Design the inlet connection of a pressure-washer hose reel, 3,000 a year. One end goes into a brass elbow with a G1/2 female thread, 14 mm deep, and a flat end face. The other takes the washer's supply hose: a hand-tightened M22 x 1.5 female coupling with a 14 mm spigot, whose O-ring seals in our bore.

The water is at 100 bar and up to 90 °C; each reel is tested at 150 bar. Keep the passage at least 8 mm wide. The hose can hang on the connection with 200 N. Users couple and uncouple it daily, so the nipple must stay tight in the elbow. It stands outdoors.

Brass C360 resists the water, turns quickly and gives the O-ring a smooth bore. It needs no plating.

The G1/2 end is 12 mm long, goes in with sealant and stops on a 23 mm collar. The M22 thread is 16 mm long. The bore in it is 14 mm wide and 14 mm deep, and its mouth opens to 16 mm to lead the O-ring in.

The rest of the passage is a broached hexagon, 10.1 mm across flats. It carries the water and also takes a 10 mm key, so the nipple can be tightened hard without flats on the outside.

The thinnest wall under pressure is at the M22 thread root, 2.95 mm. That is thick for a 7 mm bore radius, so the hoop stress peaks at the bore: at 150 bar it is 15 × (9.95² + 7²)/(9.95² − 7²) = 44 MPa. The 200 N, taken at the outer end, adds about 9 MPa at the G1/2 root.

The part in CadQuery (millimetres):

```python
"""Nipple. G1/2 male to M22 x 1.5 male, screwed in with sealant by a hexagon key."""

import math
import cadquery as cq

G12 = 20.955
G12_PITCH = 1.814
M22, M22_PITCH, SPIGOT_D = 22, 1.5, 14  # pressure-washer coupling M22 x 1.5 with 14 spigot
ELBOW_LEG = 29
NIPPLE_TO = 52


def turned(outline):
    """A round body from a closed list of (diameter, z)."""
    return (
        cq.Workplane("XZ")
        .polyline([(d / 2, z) for d, z in outline])
        .close()
        .revolve(360, (0, 0, 0), (0, 1, 0))
    )


def hexagon(af, start, end):
    return (
        cq.Workplane("XY")
        .workplane(offset=start)
        .polygon(6, af / math.cos(math.pi / 6))
        .extrude(end - start)
    )


def male(d, pitch, tip, shoulder):
    """A male thread from its chamfered tip to the relief at its shoulder."""
    way, root = math.copysign(1, shoulder - tip), round(d - 1.4 * pitch, 1)
    return [(root, tip), (d, tip + way * (d - root) / 2), (d, shoulder - way * 2.5), (root, shoulder - way * 2.5), (root, shoulder)]


NIPPLE_FROM, NIPPLE_COLLAR, NIPPLE_KEY = ELBOW_LEG - 12, 23, 10
NIPPLE = [*male(G12, G12_PITCH, NIPPLE_FROM, ELBOW_LEG), (NIPPLE_COLLAR, ELBOW_LEG), (NIPPLE_COLLAR, ELBOW_LEG + 7), *male(M22, M22_PITCH, NIPPLE_TO, ELBOW_LEG + 7)[::-1]]
NIPPLE_BORE = [(SPIGOT_D + 2, NIPPLE_TO), (SPIGOT_D, NIPPLE_TO - 1), (SPIGOT_D, NIPPLE_TO - 14), (NIPPLE_KEY, NIPPLE_TO - 14), (NIPPLE_KEY, NIPPLE_FROM)]

nipple = turned(NIPPLE + NIPPLE_BORE).cut(hexagon(NIPPLE_KEY + 0.1, NIPPLE_FROM, NIPPLE_TO))

result = nipple
```
